Air leaves a floor robot's removable dust bin through an opening 96 x 11.5 mm with 2 mm corners, and enters a fixed fan duct through an equal opening opposite. Round the centre of the openings both parts have flat faces at least 105 mm wide and 19 mm high, parallel and 2 mm apart when the bin is seated; they lean 4 degrees from upright, so that the gap closes as the bin drops in from above. The joint has to hold an underpressure of 1.5 kPa in dusty air and survive the bin's sliding past at every emptying, for 100,000 robots a year.

The seal must fill a 2 mm gap with little force, since only the bin's own seating presses on it. Soft foam 3 mm thick is squeezed by a third, which also takes up the scatter of two moulded faces.

It is a flat frame, so it is cut from sheet with a steel-rule die. The inside is 96.6 x 12.1 mm, 0.3 mm back from the opening's edge all round, so that no foam hangs in the stream. The frame is 3.2 mm wide and 103 x 18.5 mm outside, which stays on the flat faces.

It is taped to the fixed duct, where it is out of the way when the bin is emptied. With the 4 degree lean, 1 mm of squeeze is gone after 1 / sin 4° = 14 mm of lift, so the foam rubs only over that short way.

The model, in build123d:

```python
"""Outlet seal. Y runs up the leaning faces from the level of the floor, so the centre of the openings is at (0, 59.25); the bin presses on z = 0, and the tape is on the other face."""

from build123d import *

DRAFT = 0.6
OUTLET_Y, OUTLET_Z = 48, (53.5, 65)
SEAL_T = 3
SEAL_W = 3.5


def rect(x0, x1, y0, y1, r=0):
    with BuildSketch() as s:
        with Locations(((x0 + x1) / 2, (y0 + y1) / 2)):
            RectangleRounded(abs(x1 - x0), abs(y1 - y0), r) if r else Rectangle(abs(x1 - x0), abs(y1 - y0))
    return s.sketch


def prism(sketch, z0, z1, taper=DRAFT, on=Plane.XY):
    """The sketch extruded from height z0 to z1 of a plane, narrowing by the taper on its way."""
    solids = []
    for face in sketch.faces():
        solid = extrude(face.moved(Pos(0, 0, z0)), z1 - z0, dir=(0, 0, 1), mode=Mode.PRIVATE).solid()
        if taper:
            flanks = [f for f in solid.faces() if abs(f.normal_at().Z) < 0.5]
            solid = solid.draft(flanks, Plane.XY.offset(z0), taper if z1 > z0 else -taper)
        solids.append(solid.moved(on.location))
    return Part(solids)


def pad(sketch, z0, z1, taper=DRAFT, on=Plane.XY):
    add(prism(sketch, z0, z1, taper, on))


def outlet(grow):
    return rect(-OUTLET_Y - grow, OUTLET_Y + grow, OUTLET_Z[0] - grow, OUTLET_Z[1] + grow, 2 + grow)


with BuildPart() as p:
    pad(outlet(SEAL_W) - outlet(0.3), 0, SEAL_T, 0)

result = p.part
```
